- Thumb-side half of the case round a prosthetic finger's drive. It also carries the outer joint.
- Datum: knuckle axis; x along the finger, z out of its back, y = 0 in the middle.
- Drive, centred at z 14.18: a housing 14 wide to x 15.2, then a motor 12 × 10 to x 43.7. Under the motor the housing runs on to x 27 as a bar 12 wide, z 5 to 9.
- Housing threads, M2, at (10.5, 3) and (24, 7).
- Other half: meets this one at y = 0 and brings a 1 mm lip; an M2 screw at (42.9, 6.4) draws them together.
- Outer joint: 3 mm knurled pin at (51, 8.4), which must hold here; a tongue 9.8 wide between the halves; a spring, 6.9 across, whose leg needs a hold at y -6.05.
- Hand's hood: inner radius 23.9 about the knuckle, 9.6 to each side. The next finger is 20 away.
- Knuckle: the finger bends 95° about a fixed base, 9.1 wide and 5 in radius, whose tang runs back with its top at z 4.5. In the base stands a wheel 5 wide, up to 11 in radius.
- Motor cable, 1.6 mm: runs under the motor and out over the knuckle at y -3.9, z 5.05. A jaw on the other half clamps it against this one at x 30.5 to 33.5.
- Cord, 1 mm: runs under the motor to the outer joint and bends it. It carries up to 320 N, which bears on the joint's pin.
- A 2 mm key must reach the drive from behind, at y 0, z 14.18.
- Loads: 44 N sideways, 26.5 beyond the pin.
- 200 a year.

The inside must follow a housing, a motor, a cable and a spring, and the outside should look like a finger. With only 200 a year, that calls for printed PA12, painted.

The half is 9 mm wide at the root, 1 mm short of the midline to the next finger, with 2 mm of wall beside the housing. Round the motor it stands 0.3 mm clear, so the screws into the housing carry the load and not the motor.

At the back it goes on round the knuckle as a thin visor of radius 23.5. That slides 0.4 mm under the hood and keeps the joint shut as it bends.

The seam has a rebate 0.9 mm deep for the other half's lip. A hexagonal pocket, 4.2 mm across flats, holds the cross screw's nut. In the ear, the pin's hole is reamed to 2.96 mm so that its knurl bites, and a round pocket with a groove takes the spring's leg.

CAD program (build123d, mm):

```python
"""Finger shell right. The half toward the thumb; it takes the nut, the hinge pin's knurl and one leg of the return spring."""

import functools
import math
from bisect import bisect
from itertools import accumulate
from build123d import *

HINGE = (51, 8.4)  # the middle joint, from the knuckle
CLEAR_M2 = 2.2
MODULE = 0.7
TEETH = 28
SHIFT = 0.4
WORM_D = 8.2
WHEEL_R, WHEEL_W = MODULE * TEETH / 2, 5
WHEEL_TIP_R = WHEEL_R + (1 + SHIFT) * MODULE
WHEEL_FOOT = 4.6
CENTRES = WHEEL_R + SHIFT * MODULE + WORM_D / 2
WHEEL_RIM_R = 11
MOTOR_X, MOTOR_W, MOTOR_H = 15.2, 12, 10
GEARBOX_L, CAN_L, ENCODER_L, MAGNET_D = 9, 15, 4.5, 7
LEAD_OUT = 7.3
HOUSING_R = 7
HOUSING_FROM = -10.2
LUG_R = 4
LUG_FOOT = 1.2
SPINE_TO, SPINE_W, SPINE_Z = 27, 12, (5, 9)  # a bar under the motor that carries the shells
ROOFS = ((7.6, 11.5), (5.6, 21.5))
LUG_SCREW, SPINE_SCREW = (10.5, 3), (24, 7)
LUG_SCREW_Y = 8.8
SPINE_SCREW_Y = 8.4
BASE_W = 9.1
BASE_R = 5
CORD_D = 1
CABLE_D = 1.6
REBATE_R = 4.2
REBATE_W = 1.5
CABLE_LANE, CABLE_OVER = (BASE_W + CABLE_D) / 2 - REBATE_W + 0.05, REBATE_R + CABLE_D / 2 + 0.05
BASE_TOP = BASE_R - CORD_D / 2  # the top of the knuckle base's tang
WIRE = 0.5
COIL_R = 3.2
LEG = 4.2
SPRING_FLOORS = (-6.05, -2.2)  # of its pockets in the right shell and in the middle link
FINGER_ROWS = [(-7.5, 14.2, 0, 8.3, 8.2, 15, 2.1, 4.5), (-4, 14.2, 0, 8.8, 8.6, 20, 2.2, 5.5), (0, 14.2, 0, 9, 8.7, 21.6, 2.2, 6),
               (5, 14.2, 0, 9, 8.7, 21.6, 2.2, 6), (10, 14.2, 0, 9, 8.7, 20.6, 2.3, 5.5), (16, 14.2, 0, 8.9, 8.6, 16.4, 2.5, 5),
               (24, 14.1, 0, 8.7, 8.4, 13.6, 2.7, 4.5), (34, 13.5, 0, 8.3, 8.4, 13, 2.7, 4.5), (42, 12.6, 0, 8, 8.5, 12.3, 2.7, 4.5),
               (47, 10.6, 0, 7.8, 8.3, 10, 2.7, 4.5), (51, 8.9, 0, 7.6, 7.2, 6.8, 3, 4.5), (58, 8.4, 0, 7.2, 6, 6, 3.5, 4.5)]
SEAM, PLAY, MOTOR_PLAY = 0.1, 0.15, 0.3  # half the joint line between the shells; room round what they hold, and round the motor
LAP, LAP_LINE = 1, [(MOTOR_X + 0.8, 1.8), (43, 2), (43, 19.3), (40, 20.3), (MOTOR_X + 0.8, 20.9)]  # a lip closes that line from inside
WAY_FLOOR, WAY_W = 2.5, 9.4  # the way of cord and cable under the motor
EAR_R = 6.1
EAR_IN = 5.15
FOLD = (-7.2, -5.4)  # from the middle joint: the corner into which the link folds
HINGE_D = 3
HINGE_TIGHT = HINGE_D - 0.04
VISOR_R, VISOR_W, VISOR_WALL = 23.5, 16.4, 1.05  # the shells go on round the knuckle, and keep it shut as it bends
VISOR_END, VISOR_NECK, CHEEK_R = BASE_TOP + 0.8, 15.5, 11.2  # its end, 2 degrees off the tang; the housing's tail shows above its neck
RELEASE_WAY = 2.6
NOSE_SCREW, NOSE_SCREW_Y, NOSE_BOSS_R = (42.9, 6.4), 6.1, 2


def even(rows, count, weight=0.5):
    """Rows at even steps, on curves that pass through the given ones and never overshoot them."""
    steps = [math.hypot(b[0] - a[0], max(abs(v - u) for u, v in zip(a[1:6], b[1:6])) * weight) for a, b in zip(rows, rows[1:])]
    rates = [[(v - u) / h for u, v in zip(a, b)] for a, b, h in zip(rows, rows[1:], steps)]
    slopes = [rates[0], *([2 * p * q / (p + q) if p * q > 0 else 0 for p, q in zip(a, b)] for a, b in zip(rates, rates[1:])), rates[-1]]
    out = []
    for i in range(count):
        s, k = i * sum(steps) / (count - 1), 0
        while k < len(steps) - 1 and s > steps[k]:
            s, k = s - steps[k], k + 1
        t, h = s / steps[k], steps[k]
        out.append([(1 + 2 * t) * (1 - t) ** 2 * a + t * (1 - t) ** 2 * h * p + t * t * (3 - 2 * t) * b + t * t * (t - 1) * h * q
                    for a, b, p, q in zip(rows[k], rows[k + 1], slopes[k], slopes[k + 1])])
    return out


def section(x, z, tilt, half, above, below, full_above, full_below):
    """A limb's outline: two half ovals, of fullness 2 for an ellipse and 6 for nearly a rectangle."""
    edges = []
    for high, full in ((above, full_above), (-below, full_below)):
        turns = [k * math.pi / 200 for k in range(201)]
        fine = [Vector(0, half * math.copysign(abs(math.cos(t)) ** (2 / full), math.cos(t)), high * round(math.sin(t), 9) ** (2 / full)) for t in turns]
        run = [0, *accumulate((b - a).length for a, b in zip(fine, fine[1:]))]
        spots = [(bisect(run, s := run[-1] * k / 12) - 1, s) for k in range(1, 12)]
        points = [fine[0], *(fine[i] + (fine[i + 1] - fine[i]) * ((s - run[i]) / (run[i + 1] - run[i])) for i, s in spots), fine[-1]]
        ways = [Vector(0, 0, way * math.copysign(run[-1] / 12, high)) for way in (1, -1)]
        edges.append(Edge.make_spline(points, ways, parameters=list(range(13)), scale=False))
    return Pos(x, 0, z) * Rot(0, tilt, 0) * Wire(edges)


def limb(rows, count=20):
    return Solid.make_loft([section(*row) for row in even(rows, count)])


def side(y):
    """A sketch plane of x and z at this y; it extrudes toward -y."""
    return Plane.XZ.offset(-y)


def frame(origin, z_dir, x_dir):
    return Location(Plane(origin, x_dir=x_dir, z_dir=z_dir))


def across(x, y, z, way=1):
    """At this point, z along +y or -y."""
    return frame((x, y, z), (0, way, 0), (1, 0, 0))


def polar(r, angle):
    return r * math.cos(math.radians(angle)), r * math.sin(math.radians(angle))


def turned(profile):
    """A half section of (radius, z) points, ready to revolve about Z."""
    with BuildSketch(Plane.XZ) as half:
        Polygon(*profile, align=None)
    return half.sketch


LOW, HIGH = (Align.MIN, Align.MIN), (Align.MAX, Align.MAX)


def housing_side(more=0):
    """The housing seen from the side, without its spine."""
    top, foot = CENTRES + HOUSING_R + 1, CENTRES - HOUSING_R - 0.1
    with BuildSketch() as outline:
        with BuildLine():
            Polyline((0, -LUG_R), (MOTOR_X, LUG_FOOT), (MOTOR_X, top), (HOUSING_FROM, top), (HOUSING_FROM, foot), (-LUG_R, foot), (-LUG_R, 0))
            RadiusArc((-LUG_R, 0), (0, -LUG_R), -LUG_R)
        make_face()
        if more:
            offset(amount=more)
    return outline.sketch


def housing_end(more=0):
    """The housing seen from its end: round on top, with flat sides."""
    with BuildSketch() as outline:
        with Locations((0, CENTRES + more)):
            Circle(HOUSING_R)
            Rectangle(2 * HOUSING_R, CENTRES + LUG_R + 1, align=(Align.CENTER, Align.MAX))
    return outline.sketch


def housing_body(more=0, wider=0):
    with BuildPart() as body:
        extrude(Plane.XZ * housing_side(more), HOUSING_R + 1, both=True)
        with BuildSketch(Plane.YZ):
            add(housing_end(more))
            if wider:
                offset(amount=wider)
        extrude(amount=MOTOR_X + 1, both=True, mode=Mode.INTERSECT)
        with BuildSketch(Plane.YZ.offset(MOTOR_X)):
            with Locations((0, sum(SPINE_Z) / 2)):
                Rectangle(SPINE_W + 2 * wider, SPINE_Z[1] - SPINE_Z[0] + 2 * more)
        extrude(amount=SPINE_TO + more - MOTOR_X)
    return body.part


def can_outline(more=0):
    with BuildSketch() as outline:
        Circle(MOTOR_W / 2 + more)
        Rectangle(MOTOR_W + 2, MOTOR_H + 2 * more, mode=Mode.INTERSECT)
    return outline.sketch


def motor_room(start):
    """Stands clear of the motor all round, and has the way for its cable."""
    can = MOTOR_X + GEARBOX_L
    with BuildPart() as room:
        with BuildSketch(Plane.YZ.offset(start)):
            with Locations((0, CENTRES)):
                Rectangle(MOTOR_W + 2 * MOTOR_PLAY, MOTOR_H + 2 * MOTOR_PLAY)
        extrude(amount=can + MOTOR_PLAY - start)
        with BuildSketch(Plane.YZ.offset(start)):
            with Locations((0, CENTRES)):
                add(can_outline(MOTOR_PLAY))
                Rectangle(WAY_W, LEAD_OUT + MOTOR_PLAY, align=(Align.CENTER, Align.MAX))
        extrude(amount=can + CAN_L + 1.6 + MOTOR_PLAY - start)
        with BuildSketch(Plane.YZ.offset(can)):
            with Locations((0, CENTRES)):
                Circle(MAGNET_D / 2 + 0.4)
        extrude(amount=CAN_L + ENCODER_L + MOTOR_PLAY)
    return room.part


def wheel_room():
    with BuildPart() as room:
        with BuildSketch(Plane.XZ):
            Circle(WHEEL_RIM_R + 0.3)
            with Locations((0, -WHEEL_FOOT - 0.6)):
                Rectangle(3 * WHEEL_TIP_R, WHEEL_TIP_R, align=(Align.CENTER, Align.MAX), mode=Mode.SUBTRACT)
        extrude(amount=WHEEL_W / 2 + 0.4, both=True)
    return room.part


def spring_pocket(leg_way):
    """Room for the coil round a boss that bears on the hinge pin, and a groove for one leg."""
    with BuildSketch() as pocket:
        Circle(COIL_R + 0.65)
        with Locations((leg_way * (LEG + 0.3) / 2, COIL_R + WIRE / 2)):  # the leg bears on the groove's outer wall
            Rectangle(LEG + 0.3, WIRE + 0.4, align=(Align.CENTER, Align.MAX))
        Circle(COIL_R - 0.75, mode=Mode.SUBTRACT)
    return pocket.sketch


def arch(half, top):
    """A section across the knuckle: round on top, with flat sides down to the axis."""
    with BuildSketch() as outline:
        with Locations((0, top - half)):
            Circle(half)
            Rectangle(2 * half, top - half, align=(Align.CENTER, Align.MAX))
    return outline.sketch


BACKWARD = Axis((0, 0, 0), (0, -1, 0))


def visor():
    """Round about the knuckle, so that it slides under its hood with an even gap."""
    rear, tail = FINGER_ROWS[0][0] + 2.5, HOUSING_FROM - 2 * PLAY
    with BuildPart() as part:
        revolve(Plane.YZ * (arch(VISOR_W / 2, VISOR_R) - arch(VISOR_W / 2 - VISOR_WALL, VISOR_R - VISOR_WALL)), BACKWARD, 90)
        with BuildSketch(Plane.XZ):
            Polygon((0, VISOR_END), (0, VISOR_NECK), (tail, VISOR_NECK), (tail, VISOR_R), (-VISOR_R, VISOR_R), (-VISOR_R, VISOR_END), align=None)
            Circle(CHEEK_R)
            with Locations((rear, 0)):
                Rectangle(VISOR_R, 2 * VISOR_R, align=(Align.MIN, Align.CENTER), mode=Mode.SUBTRACT)
        extrude(amount=VISOR_W, both=True, mode=Mode.INTERSECT)
        with BuildSketch(Plane.YZ.offset(tail - 5)):
            with Locations((0, CENTRES)):
                Circle(RELEASE_WAY / 2)
            with Locations((-CABLE_LANE, CABLE_OVER)):
                RectangleRounded(CABLE_D + 0.8, 2 * CABLE_D, 0.6)
        extrude(amount=-VISOR_R, mode=Mode.SUBTRACT)
    return part.part


@functools.cache
def finger_hull():
    """Both shells of a finger as one hollow body."""
    with BuildPart() as hull:
        add(limb(FINGER_ROWS, 30))
        with BuildSketch(Plane.XZ):  # the ears are round about the middle joint
            with Locations(HINGE):
                Polygon(FOLD, (FOLD[0] - 0.6, -12), (12, -12), (12, 12), polar(EAR_R + 4, 100), polar(EAR_R, 55), (0, 0), align=None)
                Circle(EAR_R, mode=Mode.SUBTRACT)
        extrude(amount=12, both=True, mode=Mode.SUBTRACT)
        add(visor())
        add(wheel_room(), mode=Mode.SUBTRACT)
        add(housing_body(PLAY), mode=Mode.SUBTRACT)
        add(motor_room(MOTOR_X), mode=Mode.SUBTRACT)
        with BuildSketch(Plane.XZ):  # the base swings through here
            with Locations((BASE_R + 0.5, ROOFS[0][0])):
                Rectangle(20, 20, align=HIGH)
        extrude(amount=BASE_W / 2 + 0.3, both=True, mode=Mode.SUBTRACT)
        with BuildSketch(Plane.XZ):  # the way of cord and cable, under the spine and under the cross screw
            with Locations((LUG_SCREW[0], WAY_FLOOR)):
                Rectangle(HINGE[0] - LUG_SCREW[0], NOSE_SCREW[1] - NOSE_BOSS_R - WAY_FLOOR, align=LOW)
                Rectangle(NOSE_SCREW[0] - NOSE_BOSS_R - LUG_SCREW[0], SPINE_Z[1] - WAY_FLOOR, align=LOW)
        extrude(amount=WAY_W / 2, both=True, mode=Mode.SUBTRACT)
        with BuildSketch(Plane.XZ):  # the middle link's tongue
            with Locations(HINGE):
                Circle(EAR_R + 0.4)
                with Locations((-EAR_R - 0.2, 0)):
                    Rectangle(20, 10, align=(Align.MIN, Align.MAX))
                with Locations((-1, 0)):
                    Rectangle(10, 12, align=LOW)
        extrude(amount=EAR_IN, both=True, mode=Mode.SUBTRACT)
        with BuildSketch(Plane.XZ):
            with Locations(HINGE):
                Circle(HINGE_TIGHT / 2)
            with Locations(LUG_SCREW, SPINE_SCREW, NOSE_SCREW):
                Circle(CLEAR_M2 / 2)
        extrude(amount=12, both=True, mode=Mode.SUBTRACT)
        with Locations(*screw_places(LUG_SCREW, LUG_SCREW_Y), *screw_places(SPINE_SCREW, SPINE_SCREW_Y)):
            add(countersink(), mode=Mode.SUBTRACT)
    return hull.part


def screw_places(spot, y):
    """The heads of a pair of screws, left and right."""
    return [across(spot[0], way * y, spot[1], way) for way in (1, -1)]


def countersink():
    with BuildPart() as sink:
        revolve(turned([(0, -2.25), (2.3, 0.05), (2.3, 2), (0, 2)]), Axis.Z)
    return sink.part


def left_of_seam(more=0):
    """What belongs to the left shell: its own half, and the lip that reaches into the right one. With more, the room that the right one leaves for it."""
    with BuildPart() as half:
        with Locations((0, SEAM - 2 * more, 0)):
            Box(4 * HINGE[0], 15, 60, align=(Align.CENTER, Align.MIN, Align.CENTER))
        with BuildSketch(side(SEAM)):
            Polygon(*LAP_LINE, align=None)
            if more:
                offset(amount=more)
        extrude(amount=SEAM + LAP)
    return half.part


with BuildPart() as shell:
    add(finger_hull())
    add(left_of_seam(SEAM), mode=Mode.SUBTRACT)
    with BuildSketch(side(-NOSE_SCREW_Y)):
        with Locations(NOSE_SCREW):
            RegularPolygon(2.1, 6, major_radius=False, rotation=30)
    extrude(amount=4, mode=Mode.SUBTRACT)
    with BuildSketch(side(-EAR_IN + 1.5)):
        with Locations(HINGE):
            add(spring_pocket(-1))
    extrude(amount=-EAR_IN + 1.5 - SPRING_FLOORS[0], mode=Mode.SUBTRACT)

result = shell.part
```
